- The point under a drone's cage from which a 50 kg load hangs. Datum: the middle of the cage floor's underside; x across, y along, z up.
- Release unit below: four M6 screws at (±22, ±44).
- Cage floor: 2 mm sheet with 4.5 mm holes at (±24, ±20), and an opening from x = 0.5 to 9.5, 71 mm long.
- An upright divider, 2 mm thick and centred on x = 0, stands on the floor. It is the cage's beam, and has 5.5 mm holes at y = ±22, z = 17.
- Load: 500 N downward. The load swings by up to 30 degrees, which adds about 250 N sideways.
- The floor alone is too thin to carry this.
- Rain and mud; 100 a year.

The weight should go straight into the upright divider and not bend the floor. So the mount has a fin that rises through the floor's opening and lies flat against the divider. Two M5 screws join them: 250 N each on 5 x 2 mm of sheet is 25 MPa.

The fin is 8 mm thick, deep enough for the M5 threads, 70 mm long and 26 mm high. It stands to one side, from x = 1 to 9, while the plate below is centred on x = 0. The load therefore hangs in the divider's own plane.

The plate, 64 x 110 x 10 mm, has four M6 threads for the release unit. Four M4 threads take screws through the floor, which steady the mount when the load swings.

Fin and plate are milled from one piece of 6061, since a joint between them would carry the whole load.

The model, in CadQuery:

```python
"""Payload mount. Its own z = 0 is the cage's underside; the fin rises beside the divider."""

import cadquery as cq

SIDES = (1, -1)
PLATE = 2
PAYLOAD, PAYLOAD_FIN, PAYLOAD_BOLTS, PAYLOAD_BOLT_Z = (64, 110, 10), (8, 70, 26), (-22, 22), 17
PAYLOAD_HOLES = [(s * 22, t * 44) for s in SIDES for t in SIDES]  # four M6 for a winch or release unit
PAYLOAD_FIXINGS = [(s * 24, t * 20) for s in SIDES for t in SIDES]  # they take a swinging load into the floor

mount = (
    cq.Workplane("XY", origin=(0, 0, -PAYLOAD[2]))
    .box(*PAYLOAD, centered=(True, True, False))
    .edges("|Z")
    .fillet(8)
    .faces(">Z")
    .workplane(origin=(0, 0, 0))
    .pushPoints(PAYLOAD_HOLES)
    .hole(6)
    .faces(">Z")
    .workplane(origin=(0, 0, 0))
    .pushPoints(PAYLOAD_FIXINGS)
    .hole(4)
)

fin = (
    cq.Workplane("YZ", origin=(PLATE / 2, 0, 0))
    .moveTo(0, PAYLOAD_FIN[2] / 2)
    .rect(PAYLOAD_FIN[1], PAYLOAD_FIN[2])
    .pushPoints([(y, PAYLOAD_BOLT_Z) for y in PAYLOAD_BOLTS])
    .circle(5 / 2)
    .extrude(PAYLOAD_FIN[0])
)

result = mount.union(fin)
```
